Each spray tank of our unmanned helicopter needs a mouth to fill it through. We need 300 a year.

The tank is HDPE with a 2.5 mm wall. Its top is flat round a 76 mm hole; call that top face z = 0. The tank's handle crosses 58 mm above that face, with its near edge 39 mm to the side of the hole's axis. A hand-tightened cap comes down over the mouth. Its 96 × 3 internal thread runs from z = 0.7 to 17.5 mm, followed by a plain 92.8 mm bore. The cap's flat seat lies at z = 22, with an O-ring of 4 mm cord in it that covers diameters 82 to 90 and must be squeezed by 0.8 mm.

The clear opening must be at least 60 mm. Crop chemicals stand in it, and the full tank gets carried about, so the joint to the tank has to stay tight for good.

The joint must be permanent and tight, and the tank is HDPE, so I make the neck of HDPE too and spin-weld it in. The handle reaches 9 mm over the neck's edge, so the driver that spins the neck must fit under it, on a shank of at most 70 mm. A 75.9 mm spigot centres it in the hole. Outside that, a face out to 88 mm gives a weld ring 6 mm wide on the tank's top, over twice the tank's wall.

The weld needs room. On a neck that is 96 mm wide right down to the tank, the bead comes out into the lowest thread and under the cap, which closes to 0.7 mm from the tank, and whatever the neck sinks in welding comes off that gap too. The cap may then stop before its O-ring is squeezed, and leak. So I turn the neck down to 88 mm from its weld face up to z = 3 mm. The bead, 6 × 0.5 = 3 mm² in section, has 2.4 × 3 = 7.2 mm² there, inside the cap's thread. The weld face starts at z = -0.5 mm, and that half millimetre melts away; the spin welder is set to stop at this depth, which brings the rim to its height.

The 96 × 3 thread runs from 3 to 16.5 mm, which leaves 13.5 mm of it. Above it the neck is plain, 92 mm across, so that it enters the cap's 92.8 mm bore. The rim is at 22 mm, where the cap seats, and spans 80 to 92 mm, which covers the whole O-ring.

Inside, the 80 mm bore narrows by a cone to 68 mm in the spigot. That leaves the spigot a wall of about 4 mm and still beats the 60 mm opening. At 300 a year a threaded mould doesn't pay, so I turn it, from thick-walled tube because solid bar would mostly become chips.

The model, in build123d:

```python
"""Filler neck. Spin-welded into the tank."""

import math
from build123d import *

NECK_D = 96
NECK_HIGH = 22
NECK_PILOT = 76
NECK_BORE = 80
NECK_RELIEF = (88, 3)  # diameter and top of the room for the weld's bead
NECK_MELT = 0.5  # the weld face stands so far below the tank's top, and melts away


def outline(corners, radius=0):
    """A polygon through (u, v) or (u, v, radius), with its corners rounded."""
    with BuildSketch(mode=Mode.PRIVATE) as sketch:
        points = [c[:2] for c in corners]
        clockwise = sum(a[0] * b[1] - b[0] * a[1] for a, b in zip(points, points[1:] + points[:1])) < 0
        Polygon(*(points[::-1] if clockwise else points), align=None)
        radii = [c[2] if len(c) > 2 else radius for c in corners]
        for r in sorted(set(radii) - {0}):
            fillet([v for v in sketch.vertices() if any(own == r and math.dist(p, (v.X, v.Y)) < 1e-4 for p, own in zip(points, radii))], r)
    return sketch.sketch


def lathe_section(outer, inner=()):
    """Half the section of a turned piece from its profiles of (diameter, z), for Plane.XZ."""
    inner = list(inner) or [(0, outer[0][1]), (0, outer[-1][1])]
    return outline([(d / 2, z) for d, z in list(outer) + inner[::-1]])


NECK_THREAD = NECK_HIGH - 5.5
NECK_OUT = [(NECK_PILOT - 2, -6), (NECK_PILOT - 0.1, -5), (NECK_PILOT - 0.1, -NECK_MELT), (NECK_RELIEF[0], -NECK_MELT), NECK_RELIEF]
NECK_OUT += [(NECK_D, NECK_RELIEF[1]), (NECK_D, NECK_THREAD - 1.5), (NECK_D - 4, NECK_THREAD + 0.5), (NECK_D - 4, NECK_HIGH)]
NECK_IN = [(NECK_PILOT - 8, -6), (NECK_PILOT - 8, 2), (NECK_BORE, 8), (NECK_BORE, NECK_HIGH)]
outer = NECK_OUT
inner = NECK_IN

with BuildPart(mode=Mode.PRIVATE) as piece:
    with BuildSketch(Plane.XZ):
        add(lathe_section(outer, inner))
    revolve(axis=Axis.Z)

result = piece.part
```
